Middle housing of a small servo motor: it holds the wound core, carries its heat away and joins two end brackets. z counts from its front face.
- Brackets: at z 0 and z 38. Their spigots are 35.67 mm (front) and 36.77 mm (rear) across, 1.3 mm long.
- Core: 36.06 mm across, z 1.4 to 30.8, put in from the back. It must stay gripped 80 K warm, against 0.95 N m.
- Two M2.5 tie screws run through at (17.3, -17.3) and (-17.3, 17.3).
- A 2 x 6 mm dowel at (12.5, -17.3) at each end stands out 2.5 mm.
- M4 screws with 7 mm heads reach the front bracket from behind, on a 46 mm circle at 45° and 225°.
- A circuit board's tab, 7.6 mm wide, leaves through the +y side at z 35.1 to 35.9. A lead outlet 22 mm wide seals on that side from z 25.5 back.
- Outline at most 40 x 40 mm.
- Yearly need: 30,000.

Apart from the tab's way out, the outside runs straight from end to end, including the two corners that must give way to the M4 heads. That makes it an extrusion, in 6063-T6, sawn to 38 mm. A casting's draft would eat into a wall that is only 2 mm at the flats.

The bore is 36.00 mm, so the core sits 0.06 mm tight. Heated by 140 K the frame opens 36 x 23e-6 x 140 = 0.12 mm and the core drops in; 80 K warm, about half the grip is left. The core stops against a step at z 1.4, whose 35.7 mm bore also centres the front bracket. The back is opened to 36.8 mm, so the core passes the rear bracket's seat without touching it.

The relieved corners leave 1.25 mm of wall round the core, and their surface lies 19.25 mm from the axis, 0.25 mm clear of the screw heads. The tab gets a notch 8.8 mm wide, open to the back and starting behind the core, so it doesn't weaken the grip.

The part in CadQuery (millimetres):

```python
"""Frame."""

import cadquery as cq

SIDE, CORNER_R, EDGE_R = 40, 2, 0.5
RELIEF, RELIEF_R = 8, 5.5  # two corners give way to the heads of the M4 mounting screws
FRONT_L = 8
FRAME_L = 38
TIE_AT = [(17.3, -17.3), (-17.3, 17.3)]
TIE_HOLE_D = 3
FRAME_BORE, FRAME_STEP_D, FRAME_MOUTH_D, FRAME_SEAT_L = 36, 35.7, 36.8, 1.4
DOWEL_D = 2
DOWEL_PILOT_D = 1.8
DOWEL_AT = (12.5, -17.3)
DOWEL_IN = 3.5
LEAD_IN = 0.3
SHEETS = 84
SHEET_T = 0.35
STACK_L = SHEETS * SHEET_T
Z_STACK = FRONT_L + FRAME_SEAT_L
Z_STACK_END = Z_STACK + STACK_L
OUTER_CHEEK_H = 4.3
Z_RING = Z_STACK_END + OUTER_CHEEK_H
TAB_W = 7.6
TAB_PLAY = 0.6
UP = (True, True, False)


def dowel_seat(place, depth):
    """A reamed hole that runs in -z of its place; the dowel stops where the reamer did, and the drill goes 1 deeper."""
    reamed = cq.Workplane(place).circle(DOWEL_D / 2).extrude(-depth)
    drilled = cq.Workplane(place).circle(DOWEL_PILOT_D / 2).extrude(-(depth + 1))
    return reamed.union(drilled)


def body():
    reliefs = (
        cq.Workplane("XY")
        .pushPoints([(SIDE / 2, SIDE / 2), (-SIDE / 2, -SIDE / 2)])
        .rect(2 * RELIEF, 2 * RELIEF)
        .extrude(FRAME_L)
        .edges("|Z")
        .fillet(RELIEF_R)
    )
    return (
        cq.Workplane("XY")
        .box(SIDE, SIDE, FRAME_L, centered=UP)
        .edges("|Z")
        .fillet(CORNER_R)
        .cut(reliefs)
        .edges("|Z")
        .filter(lambda e: abs(abs(e.Center().x + e.Center().y) - (SIDE - RELIEF)) < 0.01)
        .fillet(EDGE_R)
    )


bore, step, mouth, seat = FRAME_BORE / 2, FRAME_STEP_D / 2, FRAME_MOUTH_D / 2, FRAME_SEAT_L

# the stack goes in from the back, up to the step; the wider mouth takes the rear bracket
cavity = (
    cq.Workplane("XZ")
    .polyline([
        (0, 0), (step + LEAD_IN, 0), (step, LEAD_IN), (step, seat), (bore, seat),
        (bore, FRAME_L - seat - (mouth - bore)), (mouth, FRAME_L - seat),
        (mouth, FRAME_L - LEAD_IN), (mouth + LEAD_IN, FRAME_L), (0, FRAME_L),
    ])
    .close()
    .revolve(360, (0, 0), (0, 1))
)
tie_holes = cq.Workplane("XY").pushPoints(TIE_AT).circle(TIE_HOLE_D / 2).extrude(FRAME_L)

# way out for the tab of the connection board
tab_exit = (
    cq.Workplane("XY", origin=(0, SIDE / 2, Z_RING - TAB_PLAY - FRONT_L))
    .box(TAB_W + 2 * TAB_PLAY, RELIEF, FRAME_L, centered=UP)
)

result = (
    body()
    .cut(cavity)
    .cut(tie_holes)
    .cut(dowel_seat(cq.Plane((*DOWEL_AT, 0), (1, 0, 0), (0, 0, -1)), DOWEL_IN))
    .cut(dowel_seat(cq.Plane((*DOWEL_AT, FRAME_L), (1, 0, 0), (0, 0, 1)), DOWEL_IN))
    .cut(tab_exit)
)
```
